This is the facing round the readout and keys of a voltage stabilizer. It lies on the painted steel floor of a recess in the front and hides the heads of four fixings.

Heights count from the line of the keys, and widths from the middle. The four keys are 7.5 mm square, at 8.25 and 24.75 mm to each side. They stand 2.5 mm proud of the floor and travel 0.3 mm, and they must not catch. Their holes in the floor are 8.3 mm square. The readout, 41 × 16.5 mm, is centred 26 mm up and lies 0.5 mm below the floor's surface, in an opening of 42 × 17.5 mm. The fixings are at 31 mm to each side, 11.5 mm down and 34.5 mm up.

Fingers touch it daily, indoors at up to 40 °C. It carries no load. Plan for 1,200 a year and next to no tooling cost.

Since it carries no load, a film is enough: 0.5 mm polycarbonate with adhesive on the back, which stands up to daily fingers. A steel-rule die cuts outline and openings in one stroke and costs little.

The film is 70 × 61 mm, from 16 mm below the key line to 45 mm above it. That covers all four fixings, whose centres lie at least 4 mm inside its edge. The corners are rounded to 3 mm, so that they don't lift easily.

The key holes are 8.3 mm square, like those in the floor, and leave 0.4 mm round each key. The keys still stand 2 mm above the film. With 0.3 mm of travel they never sink to its surface, so they can't catch under an edge.

The window for the readout is 45 × 20.5 mm, 2 mm larger than the readout on every side. A film stuck on slightly out of place then still leaves every digit in view.

The part in CadQuery (millimetres):

```python
"""Overlay, seen from the front, with its adhesive back on z = 0.

The origin is the middle of the film, 14.5 mm above the line of the keys.
OVERLAY_Z, DIGITS_Z and KEY_Z are heights above the underside of the stabilizer's case.
"""

import cadquery as cq

OVERLAY_W, OVERLAY_H, OVERLAY_R, OVERLAY_T, OVERLAY_Z = 70, 61, 3, 0.5, 451
DIGITS_W = 41
DIGITS_H = 16.5
DIGITS_Z = 462.5
KEY_PITCH = 16.5
KEY_Z = 436.5
KEY_SIDE = 7.5
WINDOW_W, WINDOW_H, WINDOW_R = DIGITS_W + 4, DIGITS_H + 4, 2
KEY_HOLE = KEY_SIDE + 0.8
KEY_X = [(k - 1.5) * KEY_PITCH for k in range(4)]

window = (
    cq.Workplane("XY")
    .center(0, DIGITS_Z - OVERLAY_Z)
    .rect(WINDOW_W, WINDOW_H)
    .extrude(OVERLAY_T)
    .edges("|Z")
    .fillet(WINDOW_R)
)
keys = (
    cq.Workplane("XY")
    .pushPoints([(x, KEY_Z - OVERLAY_Z) for x in KEY_X])
    .rect(KEY_HOLE, KEY_HOLE)
    .extrude(OVERLAY_T)
)

overlay = (
    cq.Workplane("XY")
    .rect(OVERLAY_W, OVERLAY_H)
    .extrude(OVERLAY_T)
    .edges("|Z")
    .fillet(OVERLAY_R)
    .cut(window)
    .cut(keys)
)

result = overlay
```
